Between a robot's circuit board and its ball caster goes a cover, and that is your part. It closes the cup and gives four small balls a surface to roll on.

Datum: the caster's centre on the cup's top face, z up. The board's flat underside is at z = 1.3. The cup is 15.4 mm across with a bore of 6.25 mm radius, and has ears 5.4 mm wide round two screw holes 15.8 apart in x. The board has matching 2.2 mm holes for 2 mm screws.

The small balls are 3.175 mm in diameter, with centres on a 5.8 mm radius at 45 degrees to the axes and tops at z = -0.52. They must keep their places. The 12 mm main ball's centre is at z = -7.0, and it pushes up with as much as 12 N.

At one end of the robot, four solder joints at 2.54 mm pitch stand 0.5 mm below the board, in a row along x, 3.7 mm from the centre. One part serves both ends. 10,000 a year.

Steel balls roll and rub on this part, so it is moulded in acetal. The outline repeats the cup's: a 15.4 mm disc with two ears and 2.3 mm screw holes.

A spigot of 6.15 mm radius drops 0.52 mm into the bore. It centres the cover with 0.1 mm play, and its flat end is the race for the small balls. Their centres lie within the bore, so the cup's pockets wrap less than half of each and hold them poorly. Fences 2 mm deep fill the spaces between them, with 0.15 mm play on each side of a ball. The fences end about 0.7 mm above the main ball.

The upper face is sunk 0.7 mm over the middle. That evens the wall, leaving 1.1 mm above the race, and clears the solder joints by 0.2 mm. Two slots extend the hollow along the joints, one on each side of the centre, so the cover fits either way round and at both ends of the robot.

CAD program (FreeCAD, mm):

```python
"""Caster base. Origin on the face that meets the cup."""

import math
import FreeCAD as App
import Part
from FreeCAD import Vector

PIN_PITCH = 2.54
M2_CLEAR = 2.2
TYRE_R = 21.5
MOTOR_H = 10
AXLE_Z = TYRE_R
BOARD_T = 1.6
BOARD_TOP = AXLE_Z - MOTOR_H / 2
BOARD_Z = BOARD_TOP - BOARD_T
CASTER_Y, CASTER_HOLES, CASTER_D, CASTER_EAR_D = 47, 15.8, 15.4, 5.4
CASTER_BASE_T = 1.3
BALL_D = 12
BALL_LIFT = 0.6
BALL_PLAY = 0.15
SUPPORT_D, SUPPORT_CIRCLE_R = 3.175, 5.8  # 1/8 inch balls
CASTER_RELIEF, JOINT_ROOM = 0.7, 3  # depth and width of the room for a solder joint under the board
CUP_Z = BOARD_Z - CASTER_BASE_T
BALL_Z = BALL_D / 2 + BALL_LIFT
SUPPORT_Z = BALL_Z + math.sqrt(((BALL_D + SUPPORT_D) / 2) ** 2 - SUPPORT_CIRCLE_R**2)
RANGER_SOCKET_Y = 43.3


def slot(pitch, width, height, y=0, z=0):
    """Upright slot along x, with its end centres pitch apart."""
    x, r = pitch / 2, width / 2
    edges = [
        Part.LineSegment(Vector(-x, y - r, z), Vector(x, y - r, z)),
        Part.Arc(Vector(x, y - r, z), Vector(x + r, y, z), Vector(x, y + r, z)),
        Part.LineSegment(Vector(x, y + r, z), Vector(-x, y + r, z)),
        Part.Arc(Vector(-x, y + r, z), Vector(-x - r, y, z), Vector(-x, y - r, z)),
    ]
    return Part.Face(Part.Wire([e.toShape() for e in edges])).extrude(Vector(0, 0, height))


spigot_r, race_z = BALL_D / 2 + BALL_PLAY, SUPPORT_Z + SUPPORT_D / 2 - CUP_Z
base = Part.makeCylinder(CASTER_D / 2, CASTER_BASE_T)
base = base.fuse(slot(CASTER_HOLES, CASTER_EAR_D, CASTER_BASE_T))
spigot = Part.makeCylinder(spigot_r, -race_z, Vector(0, 0, race_z))  # pilots in the cup; the support balls run on it

# fences between the support balls
fence_z = race_z - 2
fences = Part.makeCylinder(spigot_r - 0.3, 2, Vector(0, 0, fence_z))
fences = fences.cut(Part.makeCylinder(spigot_r - 1.5, 2, Vector(0, 0, fence_z)))
gap_l, gap_w = 2 * SUPPORT_CIRCLE_R + SUPPORT_D + 1, SUPPORT_D + 0.3
fences = fences.cut(Part.makeBox(gap_l, gap_w, 2, Vector(-gap_l / 2, -gap_w / 2, fence_z)))
fences = fences.cut(Part.makeBox(gap_w, gap_l, 2, Vector(-gap_w / 2, -gap_l / 2, fence_z)))
fences.rotate(Vector(0, 0, 0), Vector(0, 0, 1), 45)
base = base.multiFuse([spigot, fences]).removeSplitter()

# cored out, and clear of the ranger socket's solder joints either way round
relief_z = CASTER_BASE_T - CASTER_RELIEF
core = Part.makeCylinder(spigot_r - 0.3, CASTER_RELIEF, Vector(0, 0, relief_z))
core.rotate(Vector(0, 0, 0), Vector(0, 0, 1), 45)  # puts the seam inside a slot
joint_y = CASTER_Y - RANGER_SOCKET_Y
core = core.multiFuse([slot(3 * PIN_PITCH, JOINT_ROOM, CASTER_RELIEF, y, relief_z) for y in (-joint_y, joint_y)])
base = base.cut(core.removeSplitter())

for x in (-CASTER_HOLES / 2, CASTER_HOLES / 2):
    base = base.cut(Part.makeCylinder(M2_CLEAR / 2 + 0.05, CASTER_BASE_T + 2, Vector(x, 0, -1)))

result = base.removeSplitter()
Part.show(result)
```
